Two halves of a cabinet's back, each 3 mm thick and about 3.2 mm with paint, stand side by side with 2.5 mm between their edges, and something has to cover that seam and keep the edges in line. Each half can shift 0.75 mm sideways. The piece stands between the cabinet's bottom and a hanging rail 381 mm above it, and behind the halves there is only 1 mm to the wall. It carries no load, sees steam, and has to go in by hand without fixings of its own; 20,000 a year.

An H section does both jobs: its flanges cover the seam front and rear, and its web keeps the halves apart. PVC doesn't mind steam and extrudes to this shape, so the only other work is sawing to length.

All walls are 1 mm, which cools evenly and makes the rear flange just fill the space to the wall. The slots are 3.5 mm wide, about 0.3 mm more than the painted board. The flanges are 14 mm wide, so each slot is 6.5 mm deep. With the strip midway, a half normally reaches 5.75 mm in, and still 5 mm when it has shifted fully outward. Nothing holds the strip midway, though: if both halves have shifted outward and the web lies against one, the other reaches 3.5 mm in, which still covers the seam.

The length is 380.2 mm, 0.8 mm short of the space. The front flange stands in front of the boards, between the bottom and the rail, and so the strip can't slide out.

The model, in FreeCAD:

```python
"""Joining strip."""

import FreeCAD as App
import Part
from FreeCAD import Vector

SIDE_H = 422
BOARD_T = 12
BORDER_T = 9
BORDER_Z = BOARD_T + SIDE_H
TOP_Z = BORDER_Z + BORDER_T
STRIP_W, STRIP_WALL, STRIP_SLOT, STRIP_END_PLAY = 14, 1, 3.5, 0.8
HANGER_H = 50
HANGER_Z = TOP_Z - HANGER_H
STRIP_L = HANGER_Z - BOARD_T - STRIP_END_PLAY

flange_y = (STRIP_SLOT + STRIP_WALL) / 2

web = Part.makeBox(
    STRIP_WALL, STRIP_SLOT, STRIP_L, Vector(-STRIP_WALL / 2, -STRIP_SLOT / 2, 0)
)
flanges = [
    Part.makeBox(
        STRIP_W, STRIP_WALL, STRIP_L, Vector(-STRIP_W / 2, y - STRIP_WALL / 2, 0)
    )
    for y in (-flange_y, flange_y)
]
strip = web.multiFuse(flanges).removeSplitter()

result = strip
Part.show(result)
```
